- Underside and carrier of a 0.24 kg robot sweeper; 100,000 a year; indoor dust.
- Datum: floor under the centre; x forward, y left, z up, mm.
- Closes a shell of inner radius 72.6 (front), 78.6 (rear). Five 2.3×8 screws from below at (20,±61), (−58,±37), (58,33) enter posts ending at z 32.4.
- Turret turns in a 42 well at x 48. Its gearbox sits at z 23.5, screwed at (63.3,21), (27,15.3), (36.3,−22.4), (64.4,−24.6); twist 60 mN m.
- Brush bushes, 4.7×2.6, at (38,±50), seats z 14.9 and 37.1; 14 N pull.
- Idlers 16×6, pins 2×20, at (−42,±48), z 8.
- Fan screws, z 23.3: (−64.4,−8), (−28,−24.4), (−28,26.9). Board screws, z 28.4: (18.2,39.8), (46.8,38.3). The board's push switch is at (39.5,27.4); the fan's motor hangs down to z 11.
- Bin nozzle passes at x 3.4–11.1, 28.3 wide.
- Cell 6×42×20 on edge at (19.3,−11.5).
- Jack 11×6×6.8 at −103.5°, mouth radius 78.1.
- Mop plate: four sliding hooks, 5 wide, at (−31.5±14,±32).
- Rubber scraper, 1.3 thick, hangs through the floor behind the nozzle at x 0.3: 28 straight, then a 16 long wing at each end, swept forward at 48° to x.
- Bumper: four T-shaped tabs cross the lip at ±40° and ±75°; necks 1.2 thick, heads inside radius 70.9.

Drive, brushes, fan and electrics need fixed places, so one ABS moulding carries them all and closes the bottom. The floor is 1.4 mm thick, from z 8 to 9.4. One mould half forms the wells below, the other the posts and ribs above.

The turret well, idler pockets and brush recesses have 1.2 mm walls, which also stiffen the floor. Ribs tie the four gearbox posts to the well's wall, to take the 60 mN m twist.

The shell's posts end at z 32.4 and the screws are only 8 mm long. Hollow towers therefore lift the screw heads to z 31: 1.4 mm lies under each head and 6.6 mm is left for the post. Two tall towers seat the brush bushes.

Sprung tongues hold each end of the idler pins up in their saddles, without screws. A lip in lengths rises to z 12.4 and enters the shell with 0.25 mm of play.

CAD program (build123d, mm):

```python
"""Chassis."""

from functools import cache
from math import atan2, cos, degrees, hypot, radians, sin, tan
from build123d import *

WALL = 1.4
THIN = 1.2
DRAFT, SKIN_DRAFT = 0.8, 0.6
PLAY = 0.25
BODY_R = 80
SKIRT_Z = 10
RIM_INNER_R = 74.7
REAR_END_X = 0
END_SLANT = 2.6
DRUM_R, LEDGE_Z = 74, 46.5
BUTTON_AT = (39.5, 27.4)
PORT_ANGLE = -103.5
TAB_ANGLES = (-75, -40, 40, 75)
PILOT_D, CLEAR_D, BOSS_D = 1.9, 2.7, 4.7
CASE_SCREWS = [(20, 61), (20, -61), (-58, 37), (-58, -37), (58, 33)]
TOWER_BORE, TOWER_SEAT_Z, TOWER_Z = 5.6, 31, 32.4
FLOOR_Z = 8
FLOOR_TOP = FLOOR_Z + WALL
LIP_Z, FRONT_LIPS, REAR_LIPS = 12.4, [(-90, -64), (-44, -26), (18, 25), (35, 44), (64, 90)], [(95, 252), (262, 266)]
IDLER_X, IDLER_Y, IDLER_D, IDLER_W, IDLER_PIN_L = -42, 48, 16, 6, 20
FORK_TIP, FORK_BARB_L, FORK_THROAT, FORK_Z = 5.4, 1.5, 1.6, 6.4
SCRAPER_X = 0.3
SCRAPER_W = 28
SCRAPER_T = 1.3
WING_L = 16
WING_ANGLE = 48
CELL_AT = (19.3, -11.5)
CELL_SIZE = (6, 42, 20)
CELL_FRAME_Z = 19
JACK_SIZE, JACK_MOUTH_R = (11, 6, 6.8), 78.1  # barrel jack 3.5 x 1.35
WIRE_CLIPS = [(0, 59), (0, -59)]
SPRUE_X, SPRUE_D = -6.5, 4
MOP_X = -31.5
PLATE_W = 64
HOOK_X = 14
HOOK_W = 5
HOOK_T = 0.95
HOOK_BARB = 0.8
SHAFT_D = 2
TURRET_X, WELL_D, WELL_Z = 48, 42, 23.5
CASE_TURN = -6
LUGS = [(13, 22.5, 60, 15), (-22.5, 13, 150, 15), (-9.3, -23.5, 180, 3.8), (18.9, -22.7, 0, 3.3)]  # x, y, way and length from the wall
BRUSH_X = 38
BRUSH_Y = 50
BRUSH_BOSS_Z = 37.1
BUSH_D = 4.8
BUSH_L = 2.6
RECESS_D = 15
RECESS_Z = 14.9
FAN_X = -40
FAN_MOTOR_L = 12.3
FAN_BASE_Z, FAN_SEAT_Y = 23.3, 7
FAN_SCREWS = [(-24.4, -8), (12, -24.4), (12, 26.9)]
BIN_FRONT_X = 11.6
BIN_WALL = 1
MOUTH_L = 5.5
MOUTH_W = 26
MOUTH_Z = 3
BOARD_Z = 28.4
BOARD_SCREWS = [(18.2, 39.8), (46.8, 38.3)]
CASE_PLACE = Location((TURRET_X, 0, 0), (0, 0, CASE_TURN))
BRUSHES = [(BRUSH_X, BRUSH_Y), (BRUSH_X, -BRUSH_Y)]
IDLERS = [(IDLER_X, IDLER_Y), (IDLER_X, -IDLER_Y)]
HOOKS = [Location((x, 0, 0), (0, 0, turn)) * Pos(PLATE_W / 2, 0) for x in (HOOK_X, -HOOK_X) for turn in (90, -90)]
ADD, CUT, KEEP = Mode.ADD, Mode.SUBTRACT, Mode.INTERSECT


def lean(height, angle=DRAFT):
    """How far a drafted wall moves over that height."""
    return height * tan(radians(angle))


def polar(r, angle):
    return r * cos(radians(angle)), r * sin(radians(angle))


def rounded(x0, x1, y0, y1, r=0):
    with BuildSketch() as sketch:
        with Locations(((x0 + x1) / 2, (y0 + y1) / 2)):
            Rectangle(abs(x1 - x0), abs(y1 - y0))
        if r:
            fillet(sketch.vertices(), r)
    return sketch.sketch


def outline(points, plane=Plane.XY):
    """A closed figure through (u, v) corners; a third number is that corner's radius."""
    with BuildSketch(plane) as sketch:
        with BuildLine():
            Polyline([p[:2] for p in points], close=True)
        make_face()
        for u, v, *r in points:
            if r:
                fillet(sketch.vertices().sort_by_distance((u, v, 0))[0], r[0])
    return sketch.sketch


def grown(sketch, amount):
    return Face(sketch.face().outer_wire().offset_2d(amount, kind=Kind.INTERSECTION)) if amount else sketch.face()


def drafted(sketch, z0, z1, angle=DRAFT):
    """The sketch at z0, drawn out to z1 and narrowing by the draft."""
    way = (0, 0, 1 if z1 > z0 else -1)
    with BuildPart() as feature:
        extrude(sketch.moved(Pos(0, 0, z0)), amount=abs(z1 - z0), dir=way)
        if angle:
            draft([f for f in feature.faces() if abs(f.normal_at().Z) < 0.01], Plane((0, 0, z0), z_dir=way), angle)
    return feature.part


def spun(points):
    """A profile of (r, z) corners, revolved about z."""
    with BuildPart() as feature:
        revolve(outline(points, Plane.XZ), Axis.Z)
    return feature.part


def pad(sketch, z0, z1, mode=ADD, angle=DRAFT):
    add(drafted(sketch, z0, z1, angle), mode=mode)


def boss(places, d, z0, z1, mode=ADD, angle=DRAFT):
    """Round bosses or holes, d across at z0, narrowing toward z1."""
    r, end = d / 2, d / 2 - lean(abs(z1 - z0), angle)
    with Locations(*[(x, y, 0) for x, y in places]):
        add(spun([(0, z0), (r, z0), (end, z1), (0, z1)]), mode=mode)


def bore(places, d, z0, z1, lead=0.3, through=False):
    """Straight pin holes that open at z0 with a lead-in, and at z1 too if they go through."""
    r, way = d / 2, lead if z1 > z0 else -lead
    far = [(r, z1 - way), (r + lead, z1)] if through else [(r, z1)]
    with Locations(*[(x, y, 0) for x, y in places]):
        add(spun([(0, z0), (r + lead, z0), (r, z0 + way), *far, (0, z1)]), mode=CUT)


def pilot(places, z0, z1):
    """Drafted pilot holes for the screws, which enter at z0."""
    r, way = PILOT_D / 2, 0.3 if z1 > z0 else -0.3
    with Locations(*[(x, y, 0) for x, y in places]):
        add(spun([(0, z0), (r + 0.25, z0), (r, z0 + way), (r - lean(abs(z1 - z0), SKIN_DRAFT), z1), (0, z1)]), mode=CUT)


def rib(a, b, z0, z1, t=1.0):
    """An upright rib from a to b, t thick at its root z0."""
    bar = rounded(0, hypot(b[0] - a[0], b[1] - a[1]), -t / 2, t / 2)
    pad(bar.moved(Location((*a, 0), (0, 0, degrees(atan2(b[1] - a[1], b[0] - a[0]))))), z0, z1)


def rim_side(end_x, side, inset=0.0):
    """The plan of all that lies ahead of (1) or behind (-1) the slanted ends of a rim."""
    x, slant = end_x + side * inset, END_SLANT / (BODY_R - RIM_INNER_R)
    outer, inner, far = BODY_R + 3, RIM_INNER_R - 3, side * 2 * BODY_R
    ends = [(x + (BODY_R - outer) * slant, outer), (x + (BODY_R - inner) * slant, inner)]
    if side < 0:  # the rear rim ends in a rounded nose
        ends = [(x - 3, outer - 0.5 * inset), (x + END_SLANT, RIM_INNER_R + 2 - 0.5 * inset, 7 - inset), (x + END_SLANT + 0.4, inner)]
    return outline([(far, ends[0][1]), *ends, *[(u, -v, *r) for u, v, *r in ends[::-1]], (far, -ends[0][1])])


def nozzle_outline(grow=0.0):
    """The air way of the nozzle as it lies at the bin's rim; its front is the inside of the bin's front wall."""
    front, more = BIN_FRONT_X - BIN_WALL, lean(LEDGE_Z - MOUTH_Z)
    return rounded(front - MOUTH_L - 2 * more - grow, front + grow, -MOUTH_W / 2 - more - grow, MOUTH_W / 2 + more + grow, 2.5 + grow)


def floor_outline():
    with BuildSketch() as sketch:
        Circle(BODY_R - WALL - PLAY)
        add(rim_side(REAR_END_X, -1, WALL + 2 * PLAY), mode=KEEP)
        Circle(DRUM_R - WALL - PLAY)
    return sketch.sketch


def scraper_outline(half, longer=0.0):
    """A band along the scraper: straight behind the mouth, with a wing swept forward at each end."""
    knee, way, across = Vector(SCRAPER_X, SCRAPER_W / 2), Vector(polar(1, WING_ANGLE)), Vector(polar(half, WING_ANGLE - 90))
    end, mitre = knee + way * (WING_L + longer), Vector(half, -lean(half, (90 - WING_ANGLE) / 2))
    left = [(p.X, p.Y, *r) for p, *r in ((knee + mitre, 4 - half), (end + across,), (end - across,), (knee - mitre, 4 + half))]
    return outline([*left, *[(x, -y, *r) for x, y, *r in left[::-1]]])


@cache
def hollows(grow=0.0):
    """What opens to the underside: turret well, screw towers, brush recesses and idler pockets. Grown, their walls."""
    low = FLOOR_Z + grow
    with BuildPart() as part:
        boss([(TURRET_X, 0)], WELL_D + 2 * (grow + lean(WELL_Z - low)), low, WELL_Z)
        boss(CASE_SCREWS, TOWER_BORE + 2 * grow, low, TOWER_SEAT_Z + grow * (TOWER_Z - TOWER_SEAT_Z) / THIN)
        boss(BRUSHES, RECESS_D + 2 * grow, low, RECESS_Z + grow)
        for x, y in IDLERS:
            long, wide = IDLER_D / 2 + 1.5 + grow, IDLER_W / 2 + 0.5 + grow
            pad(rounded(x - long, x + long, y - wide, y + wide, 0.5 + grow), low, IDLER_D + 1.2 + grow)
    return part.part


def mounts():
    return [tuple((CASE_PLACE * Pos(x, y)).position)[:2] for x, y, *_ in LUGS]


@cache
def idler_fork():
    """Two spring tongues that run from their root at +y toward the idler and hold its pin up in the saddle."""
    root, inner, axis = IDLER_PIN_L / 2 + 0.3, SHAFT_D / 2 + 0.1, IDLER_D / 2
    barb = [(inner, FORK_Z), (inner, axis - 0.25), (FORK_THROAT / 2, axis - 0.65), (FORK_THROAT / 2, axis - 0.95)]
    with BuildPart() as fork:
        pad(rounded(-inner - 0.9, inner + 0.9, FORK_TIP, root + THIN), FLOOR_TOP, FORK_Z, ADD, 0)
        pad(rounded(-inner, inner, FORK_TIP, root), FLOOR_TOP, FORK_Z, CUT, 0)
        for side in (1, -1):
            extrude(outline([(side * x, z) for x, z in barb], Plane.XZ.offset(-FORK_TIP)), amount=FORK_BARB_L, dir=(0, 1, 0))
    return fork.part


def fork_places():
    return [Location((x, y, 0), (0, 0, turn)) for x, y in IDLERS for turn in (0, 180)]


@cache
def make_chassis():
    root = FLOOR_TOP - 0.2
    fan_posts = [(FAN_X + x, y) for x, y in FAN_SCREWS]
    with BuildPart() as chassis:
        pad(floor_outline(), FLOOR_TOP, FLOOR_Z, ADD, 0)
        chamfer(chassis.edges().group_by(Axis.Z)[0], 0.6)
        # Lip that enters the upper body, in lengths between the wells
        front, rear = DRUM_R - WALL - PLAY, BODY_R - WALL - PLAY
        for r, (start, end) in [(front, arc) for arc in FRONT_LIPS] + [(rear, arc) for arc in REAR_LIPS]:
            revolve(outline([(r - THIN, root), (r, root), (r, LIP_Z - 0.5), (r - 0.4, LIP_Z), (r - THIN, LIP_Z)], Plane.XZ.rotated((0, 0, start))), Axis.Z, end - start)
        for angle in TAB_ANGLES:
            pad(rounded(front - 2, front + 1, -0.9, 0.9).moved(Rot(0, 0, angle)), LIP_Z, SKIRT_Z, CUT, 3)
        add(hollows(THIN))
        # Brush towers with their gussets, and saddles and forks for the idler pins
        boss(BRUSHES, BUSH_D + 3, RECESS_Z + 0.5, BRUSH_BOSS_Z)
        for x, y in BRUSHES:
            rib((x - 7, y), (x + 7, y), RECESS_Z + 0.5, WELL_Z)
        saddle = IDLER_W / 2 + 0.5 + THIN
        for x, y in IDLERS:
            pad(rounded(x - 2.4, x + 2.4, y - saddle, y + saddle), FLOOR_Z + 0.5, FORK_Z)
        add(hollows(), mode=CUT)
        for x, y in IDLERS:
            pad(rounded(x - 3, x + 3, y - IDLER_W / 2 - 0.5, y + IDLER_W / 2 + 0.5), FORK_Z - 1, FLOOR_Z + 0.1, CUT, 0)
            with BuildSketch(Plane.XZ.offset(-y)):
                with Locations((x, IDLER_D / 2)):
                    Circle(SHAFT_D / 2)
                    Polygon((-SHAFT_D / 2, 0), (-SHAFT_D / 2 - 0.2, -2), (SHAFT_D / 2 + 0.2, -2), (SHAFT_D / 2, 0), align=None)
            extrude(amount=FORK_TIP, both=True, mode=CUT)
        window, fork = drafted(rounded(-2.8, 2.8, saddle, IDLER_PIN_L / 2 + 0.3), FLOOR_TOP, FLOOR_Z, 0), idler_fork()
        with Locations(*fork_places()):
            add(window, mode=CUT)
            add(fork)
        boss(BRUSHES, BUSH_D, RECESS_Z + BUSH_L + 0.3, BRUSH_BOSS_Z, CUT)
        bore(BRUSHES, BUSH_D, RECESS_Z, RECESS_Z + BUSH_L + 0.3)
        bore(BRUSHES, BUSH_D, BRUSH_BOSS_Z, BRUSH_BOSS_Z - BUSH_L - 0.3)
        boss(CASE_SCREWS, CLEAR_D, TOWER_SEAT_Z, TOWER_Z, CUT, 0)
        # Posts for the gearbox, each tied to the turret well, and for board and fan
        for at in mounts():
            tie = Vector(TURRET_X, 0) + (Vector(at) - Vector(TURRET_X, 0)).normalized() * (WELL_D / 2 + 0.6)
            rib(at, (tie.X, tie.Y), root, WELL_Z - 0.5, 2.2)
        for places, top, gusset in ((mounts(), WELL_Z, 0), (BOARD_SCREWS, BOARD_Z, 4.2), (fan_posts, FAN_BASE_Z, 4.2)):
            boss(places, BOSS_D + 2 * lean(top - root), root, top)
            for x, y in places if gusset else []:
                rib((x - gusset, y), (x + gusset, y), root, root + 5)
            pilot(places, top, root + 1)
        # Prop under the switch, braced to the turret well
        brace = Vector(TURRET_X, 0) + (Vector(BUTTON_AT) - Vector(TURRET_X, 0)).normalized() * (WELL_D / 2 + 0.8)
        rib((BUTTON_AT[0] - 4, BUTTON_AT[1]), (BUTTON_AT[0] + 4, BUTTON_AT[1]), root, BOARD_Z, 1.6)
        rib(BUTTON_AT, (brace.X, brace.Y), root, WELL_Z - 1, 1.4)
        # Drop stops under the fan motor, frame of the cell, cradle of the jack, wire clips
        for y in (FAN_SEAT_Y, -FAN_SEAT_Y):
            rib((FAN_X - 8, y), (FAN_X + 8, y), root, FAN_BASE_Z - FAN_MOTOR_L - 0.4)
        (x, y), (thick, long, _) = CELL_AT, CELL_SIZE
        pocket = rounded(x - thick / 2 - 0.6, x + thick / 2 + 0.6, y - long / 2 - 1, y + long / 2 + 1, 0.5)
        pad(grown(pocket, 1), root, CELL_FRAME_Z)
        pad(pocket, CELL_FRAME_Z, FLOOR_TOP, CUT)
        back, half = JACK_MOUTH_R - JACK_SIZE[0] - 0.15, JACK_SIZE[1] / 2 + 0.15
        pad(rounded(back - THIN, JACK_MOUTH_R - 3, -half - THIN, half + THIN).moved(Rot(0, 0, PORT_ANGLE)), root, LIP_Z - 0.2)
        pad(rounded(back, JACK_MOUTH_R, -half, half).moved(Rot(0, 0, PORT_ANGLE)), LIP_Z, FLOOR_TOP, CUT)
        for x, y in WIRE_CLIPS:
            for side in (1, -1):
                rib((x - 2, y + side * 1.9), (x + 2, y + side * 1.9), root, FLOOR_TOP + 5)
        # Stub of the sprue, between the mop and the scraper
        boss([(SPRUE_X, 0)], SPRUE_D + 0.2, FLOOR_Z, FORK_Z)
        # Suction mouth, the scraper's slot, and slots in which the hooks of the mop plate slide; the cloth's drag keeps them at the rear end
        pad(nozzle_outline(BIN_WALL + 0.1), FLOOR_TOP, FLOOR_Z, CUT, 0)
        pad(scraper_outline(SCRAPER_T / 2, 0.2), FLOOR_TOP, FLOOR_Z, CUT, 0)
        for place in HOOKS:
            slot = rounded(-HOOK_T - HOOK_BARB - 0.2, PLAY, -HOOK_W / 2 - PLAY, HOOK_W / 2 + PLAY)
            pad(slot.moved(Pos(MOP_X + PLAY + 0.06, 0) * place), FLOOR_TOP, FLOOR_Z, CUT, -5)
    return chassis.part


result = make_chassis()
```
